We need the slider that drives two syringe plungers at once, 1,200 a year. Origin: the drive screw's axis; x towards the syringes, y back, z up, in mm.

It runs on 6 mm rods at y ±31, in bushings 8.03 across, and the 8 mm screw passes through. A round half nut, 12.94 across, slides in it along y, from the front. In mesh its rear end is at y 20; pressed, it must stop at y 23. A spring inside the nut pushes it forward with 21 to 26 N, and the front bushing passes through the nut's keyway.

The plungers' axes are at y ±18.5, z 12 to 28.8. All 129 N may act on one, 34.2 mm from the screw. The fixed blocks stand 143 apart, and a full syringe's button starts 120 from the right-hand one. The deck is at z -11. Expect ethanol.

Length decides this part. Between the blocks, 143 - 120 = 23 mm is free behind a full syringe, and I use 19. One plunger at full push loads the bushings with a couple of 129 x 34.2 / 19 = 232 N, so a shorter slider would bind more.

The nut's cross bore is 13 mm, which leaves 3 mm of wall on each side. It is drilled from the front and ends blind at y 23, where it seats the spring and stops the nut. It crosses the front bushing's bore, so that bushing can run through the nut's keyway and keep the nut from turning.

The top is at z 31.5, 2.7 mm above the highest plunger axis. The underside clears the deck by 2.5 mm and leaves 2 mm below the cross bore. 

I mill it from 6061 bar, since the bores need machining in any case, and anodise it against ethanol and wear.

CAD program (FreeCAD, mm):

```python
"""Pusher."""

import FreeCAD as App
import Part
from FreeCAD import Vector

BLOCK_R = 3
PUSHER_L = 19
PUSHER_W = 85
PUSHER_UNDER = 8.5
PUSHER_TOP = 31.5
ROD_Y = 31
BUSH_D = 8
SCREW_WAY = 9
BUTTON_D = 13
RELEASE = 3
NUT_BACK = 20


def round_bar(d, start, end, normal, at=(Vector(0, 0, 0),)):
    """Cylinders along the normal, from start to end."""
    return [Part.makeCylinder(d / 2, end - start, p + normal * start, normal) for p in at]


RODS = [Vector(0, -ROD_Y, 0), Vector(0, ROD_Y, 0)]


def block(length, width, under, top):
    box = Part.makeBox(length, width, under + top, Vector(0, -width / 2, -under))
    edges = [
        e for e in box.Edges
        if abs(e.CenterOfMass.z - top) < 1e-6 and abs(e.CenterOfMass.x - length / 2) < 1e-6
    ]
    return box.makeFillet(BLOCK_R, edges)


cuts = round_bar(BUSH_D, 0, PUSHER_L, Vector(1, 0, 0), RODS)
cuts += round_bar(SCREW_WAY, 0, PUSHER_L, Vector(1, 0, 0))
cuts += round_bar(BUTTON_D, -NUT_BACK - RELEASE, PUSHER_W / 2, Vector(0, -1, 0), [Vector(PUSHER_L / 2, 0, 0)])

result = block(PUSHER_L, PUSHER_W, PUSHER_UNDER, PUSHER_TOP)
for c in cuts:
    result = result.cut(c)
result = result.removeSplitter()

Part.show(result)
```
